Needed: one rear panel a year for the soldered hull of a small indoor robot. The switch and charging socket hang from the removable deck above and must be reachable through this panel.

Measure sideways from the middle (left positive) and up from the foot, in mm.
- Side panels: inner faces at ±38.6, 1.6 thick, each with a rearward-open slot 5.2 wide at height 8.9.
- Floor at 0, deck underside at 17.8. The deck lifts straight up.
- Switch knob: 3.8 wide, 3 high, centred at −21.3 and 3.2 below the deck, sliding 2.2 sideways in all.
- Charging socket: centred at −7.4, 12.5 wide over its solder tabs, 6 high, against the deck.
- Two brass blocks, 6 square, standing on the floor at ±14 and soldered to this panel.
- M2 deck screw at +6, height 14.8, which takes about 17 N when a lead is pulled off the deck.

Because the deck lifts away with its switch and socket attached, their openings can't be closed windows. I make them notches open at the top edge. The switch notch is 7.5 mm wide and 5.7 mm deep, which leaves 0.75 mm beside the knob at each end of its travel and 1 mm below it. The socket's notch is 14 by 6.3 mm.

The panel is 1.6 mm copper-clad glass epoxy, routed, so it solders directly to the side panels and blocks. A 5 mm tab at each end enters the side panel's slot and fixes the height while the seam is soldered.

Two notches in the foot, 6.2 mm wide and 6 mm high, hold the brass blocks in place for soldering. Between the socket's notch and the corner relief of the block notch below it, 5 mm of panel remains. The deck screw passes a 2.7 mm hole, so it can find its thread even if the hull is slightly off.

The model, in build123d:

```python
"""Rear wall. With notches above for the switch knob and the charge socket, and below for two screw blocks"""

from build123d import *

TRACK_Y = 50.2
WEB_IN = 1.5
HORN_FACE = 13.1
LAMINATE = 1.6
DECK_TOP = 32.5
DECK_Z = DECK_TOP - LAMINATE
DECK_FRONT = 38
HULL_Z = 11.5
FLOOR_TOP = HULL_Z + LAMINATE
HULL_REAR = -37
WALL_Y = TRACK_Y + WEB_IN - HORN_FACE  # inner face of a side wall
WALL_H = DECK_Z - FLOOR_TOP
PANEL_PLAY, TAB_PLAY = 0.3, 0.1  # on each side
ROUTER_R, CORNER_RELIEF_R = 0.8, 0.5
TAB_W = 5
TAB_LEAD_IN = 0.4
M2_WIDE = 2.7
BLOCK = 6
BLOCK_L = 8
BLOCK_Y = 14
FRONT_SCREWS, REAR_SCREWS = ([(x, y) for y in (-BLOCK_Y, BLOCK_Y)] for x in (DECK_FRONT - BLOCK / 2, HULL_REAR + BLOCK_L / 2))
DECK_SCREW_Z = DECK_Z - BLOCK / 2
DECK_SCREW_Y = 6  # this screw takes the load when a lead is pulled off the deck
XH_H = 6
XH_TABS = 12.5
CHARGE_AT = (-33.2, -7.4)
SWITCH_AT = (-26.5, -21.3)
SWITCH_H = 6.4
KNOB_W = 3.8
KNOB_H = 3
SWITCH_TRAVEL = 2.2
SIDES = (-1, 1)  # the panel's right end (-x) and its left end (+x)


def notch_sketch(width):
    """A routed notch that is open toward +y, with its floor on the origin and reliefs for the square corners of what sits in it."""
    with BuildSketch() as notch:
        Rectangle(width + 2 * TAB_PLAY, BLOCK + 1, align=(Align.CENTER, Align.MIN))
        with GridLocations(width + 2 * (TAB_PLAY - CORNER_RELIEF_R), 0, 2, 1):
            Circle(CORNER_RELIEF_R)
    return notch.sketch


def tab_sketches():
    """A tab that points to +y from an edge through the origin, and the reliefs at its root."""
    with BuildSketch() as tab:
        Rectangle(TAB_W, LAMINATE, align=(Align.CENTER, Align.MIN))
        chamfer(tab.vertices().group_by(Axis.Y)[-1], TAB_LEAD_IN)
    with BuildSketch() as reliefs:
        with GridLocations(TAB_W + 2 * CORNER_RELIEF_R, 0, 2, 1):
            Circle(CORNER_RELIEF_R)
    return tab.sketch, reliefs.sketch


DECK_SCREW_H = DECK_SCREW_Z - FLOOR_TOP

notch, (tab, reliefs) = notch_sketch(BLOCK), tab_sketches()
with BuildPart() as wall:
    with BuildSketch():
        Rectangle(2 * WALL_Y, WALL_H, align=(Align.CENTER, Align.MIN))
        with Locations(*[Location((side * WALL_Y, WALL_H / 2, 0), -90 * side) for side in SIDES]):
            add(tab)
            add(reliefs, mode=Mode.SUBTRACT)
        with Locations((SWITCH_AT[1], WALL_H)):
            RectangleRounded(KNOB_W + SWITCH_TRAVEL + 1.5, SWITCH_H + KNOB_H + 2, ROUTER_R, mode=Mode.SUBTRACT)
        with Locations((CHARGE_AT[1], WALL_H)):
            RectangleRounded(XH_TABS + 1.5, 2 * (XH_H + PANEL_PLAY), ROUTER_R, mode=Mode.SUBTRACT)
        with Locations(*[Location((y, BLOCK, 0), 180) for _, y in REAR_SCREWS]):
            add(notch, mode=Mode.SUBTRACT)
        with Locations((DECK_SCREW_Y, DECK_SCREW_H)):
            Circle(M2_WIDE / 2, mode=Mode.SUBTRACT)
    extrude(amount=LAMINATE)

result = wall.part
```
